A compressor's electrical bay is a steel box, open at the top and front. Please design its lid, which also completes the door frame. Oil can drip on it.

Millimetres: X from the cabinet's left outside, Y back from the front posts' face, Z up from the deck.
- Box: top edge at Z 772, outer faces at X 338 and Y 220. The cabinet's left wall, with its inner face at X 1.5, closes the left side. The box's back bends rearward along that wall, and the bend reaches X 5.5.
- Front opening between the posts: X 45 to 293. The door's foam strip needs a face at Y 0 from Z 753 to 768.
- A bar behind the left post fills X 4 to 44, Y 1.5 to 6.5, and runs up past the lid.
- A 0.5 kg fan, 119 square with screws on 105 square, blows upward at X 158, Y 159. Above it there is only a Ø20 air pipe, along Y 135, whose nearest joint begins at X 328. Its lead needs a Ø12 grommet hole at X 268, Y 202.
- A cable loom hangs below from two clips for Ø6.4 holes, at X 158 and 263, Y 65.
- Quantity: 600 a year.

I cut the lid from 1.5 mm DC01 and fold it, then weld it to the box. Its right and rear flanges are 20 mm deep and lap 17 mm down the outside of the box. They locate the lid for welding, and oil that runs off these two edges stays outside.

At the left the top sheet runs on to X 2.5, while the rear flange begins at X 7, which clears the bend in the box's back by 1.5 mm. If the sheet ended at X 7 too, a slot 5.5 mm wide would stay open along the cabinet's wall, and oil that runs off there would fall into the live bay. Once the bay stands in the cabinet, oil-resistant sealant closes the last 1 mm, the gaps of up to 2.5 mm at the front corners, the 1.5 mm over the box's edge at the rear left corner and at the rear right one, where the flanges leave a notch 3 mm square, and the joints round the fan's frame and the clips' tips.

The fan's outlet stays open to the bay. The air pipe's joint begins 110 mm to the right of the fan's frame, so drops from it miss the fan. Oil could still creep along the pipe, so an O-ring must sit on the pipe at X 270, where the oil then drips onto the closed sheet.

The front flange is the lintel of the door frame. It reaches from Z 750 to 775, so the foam strip has 3 mm to spare below and 4 mm above, where the bend begins. It ends 1 mm short of each post, which lets it slip in between them.

The fan stands on top over a Ø108 hole. Its screws sit 74 mm from the centre, which leaves 20 mm from each screw's axis to the edge of the hole. At the front left the sheet is cut back to Y 7, which clears the post's bar by 0.5 mm. The grommet and the two loom clips get plain round holes.

The model, in build123d:

```python
"""Bay lid. The origin lies on the deck, at X 158 and Y 320 of the brief."""

from build123d import *

X, Y, Z = Vector(1, 0, 0), Vector(0, 1, 0), Vector(0, 0, 1)
CUT = Mode.SUBTRACT
CLEAR = {3: 3.4, 4: 4.5, 5: 5.5, 6: 6.6, 8: 9, 10: 11, 12: 13.5}  # ISO 273 clearance holes
DECK_Z = 650
SHEET = 1.5
CAB_LEFT = -158
CAB_H = 905
FRAME_Y, POST_W, LIP = -320, 45, 35
ROOF_LIP = 20
BAY_X, BAY_Y, BAY_H, BAY_T = 180, -100, 772, 2  # electrical bay
DUCT_ZS = (730, 550)
TIE_HOLE = 6.4
BAY_MOUTH = (CAB_LEFT + POST_W + 1, BAY_X - POST_W - 1)
LINTEL_H = 25
FAN_LEAD_AT, FAN_LEAD_HOLE = (110, -118), 12  # in the lid of the bay
LID_TIE_XS = (0, 105)
LID_TIE_Y = -255
COOLER_X = 480
COOLER_Z = 810
RAIL_Y = 248
RAIL_W = 50
SHROUD_H = 110
DRYER_X = -655.5
DRYER_Y = -115
PLINTH_H = 120


def at(point, way=Z, x=None):
    """A place at point whose z points along way."""
    return Location(Plane(origin=point, x_dir=x, z_dir=way))


def corners(w, h):
    return [(sx * w / 2, sy * h / 2) for sx in (-1, 1) for sy in (-1, 1)]


def block(x0, x1, y0, y1, z0, z1, mode=Mode.ADD):
    with Locations(((x0 + x1) / 2, (y0 + y1) / 2, (z0 + z1) / 2)):
        Box(abs(x1 - x0), abs(y1 - y0), abs(z1 - z0), mode=mode)


def drill(screws, d, depth, home):
    """Holes under the heads of screws, in the piece that stands at home."""
    with Locations(*[home.inverse() * p for p in screws]):
        Cylinder(d / 2, depth, align=(Align.CENTER, Align.CENTER, Align.MAX), mode=CUT)


def fold(plane, path, t, width):
    """Bent sheet: path is one of its faces, the metal lies to its left, the inside radius is t."""
    near = [Vector(p) for p in path]
    ways = [(b - a).normalized() for a, b in zip(near, near[1:])]
    left = [Vector(-w.Y, w.X) for w in ways]
    far = [p + (a + b) * (t / (1 + a.dot(b))) for p, a, b in zip(near, left[:1] + left, left + left[-1:])]
    with BuildSketch(plane) as section:
        Polygon(*near, *far[::-1], align=None)
        for p, q, a, b in zip(near[1:], far[1:], ways, ways[1:]):
            outer, inner = (p, q) if a.cross(b).Z > 0 else (q, p)
            fillet(section.vertices().sort_by_distance(inner)[0], t)
            fillet(section.vertices().sort_by_distance(outer)[0], 2 * t)
    extrude(section.sketch, width, dir=plane.z_dir)


def fold_x(path, t, x0, x1):
    fold(Plane.YZ.offset(x0), path, t, x1 - x0)


def fold_y(path, t, y0, y1):
    fold(Plane.XZ.offset(-y1), path, t, y1 - y0)


DECK = Pos(0, 0, DECK_Z)
DRYER = DECK * Pos(DRYER_X, DRYER_Y)
LID_GROMMET = DECK * Pos(*FAN_LEAD_AT, BAY_H + 2 * SHEET)
BAY_FAN = DECK * Pos(0, BAY_Y - 61, BAY_H + 2 * SHEET)
COOLER = DECK * Pos(COOLER_X, 0, COOLER_Z)
FAN = COOLER * Pos(0, 0, -SHROUD_H)
SHROUD_FRONT = RAIL_W / 2 + 5 - RAIL_Y
TIE_MOUNTS = [  # pushed into 1.5 sheet
    *[("Bay lid-1", DECK * at((x, LID_TIE_Y, BAY_H + SHEET), -Z, X)) for x in LID_TIE_XS],
    *[("Roof-1", DECK * at((x, FRAME_Y + ROOF_LIP / 2 + 1, CAB_H - LIP), -Z, X)) for x in (185, 75, 310, 380)],
    *[("Fan shroud-1", FAN * at((x, y, 0), -Z, way)) for x, y, way in ((-192, -192, X + Y), (-145, -200, X))],
    *[("Fan shroud-1", FAN * at((x, SHROUD_FRONT, 25), -Y, X)) for x in (-140, -20, 100)],
]
PLATE_MOUNTS = [  # pushed into 2 sheet
    ("Partition-1", DECK * at((-10, BAY_Y - BAY_T, DUCT_ZS[1] + 4), -Y, X)),
    *[("Partition-1", DECK * at((-120, BAY_Y - BAY_T, z), -Y, Z)) for z in (310, 180, 50)],
    *[("Dryer floor-1", DRYER * at((x, y, PLINTH_H), Z, way)) for x, y, way in ((24, -100, Y), (10, 30, Y), (-70, 150, Y - X))],
]
BAY_FAN_SCREWS = [BAY_FAN * at((x, y, -SHEET), -Z) for x, y in corners(105, 105)]


def mount_holes(panel, t, home):
    drill([place for copy, place in TIE_MOUNTS + PLATE_MOUNTS if copy == panel], TIE_HOLE, t, home)


right, back, top = BAY_X + SHEET, BAY_Y + SHEET, BAY_H + 2 * SHEET
with BuildPart() as part:
    fold_y([(right, top - 20), (right, top), (CAB_LEFT + SHEET + 1, top)], SHEET, FRAME_Y + 4, back - 2 * SHEET)  # sealant fills the last 1 to the cabinet's wall
    fold_x([(back, top - 20), (back, top), (FRAME_Y + 4, top)], SHEET, CAB_LEFT + 7, right - 2 * SHEET)
    fold_x([(FRAME_Y + 10, top), (FRAME_Y, top), (FRAME_Y, top - LINTEL_H)], SHEET, *BAY_MOUTH)
    block(CAB_LEFT, BAY_MOUTH[0], FRAME_Y, FRAME_Y + 7, BAY_H, top, CUT)  # for the post's bar
    drill([LID_GROMMET], FAN_LEAD_HOLE, SHEET, DECK)
    mount_holes("Bay lid-1", SHEET, DECK)
    drill([BAY_FAN], 108, SHEET, DECK)
    drill(BAY_FAN_SCREWS, CLEAR[5], SHEET, DECK)

result = part.part
```
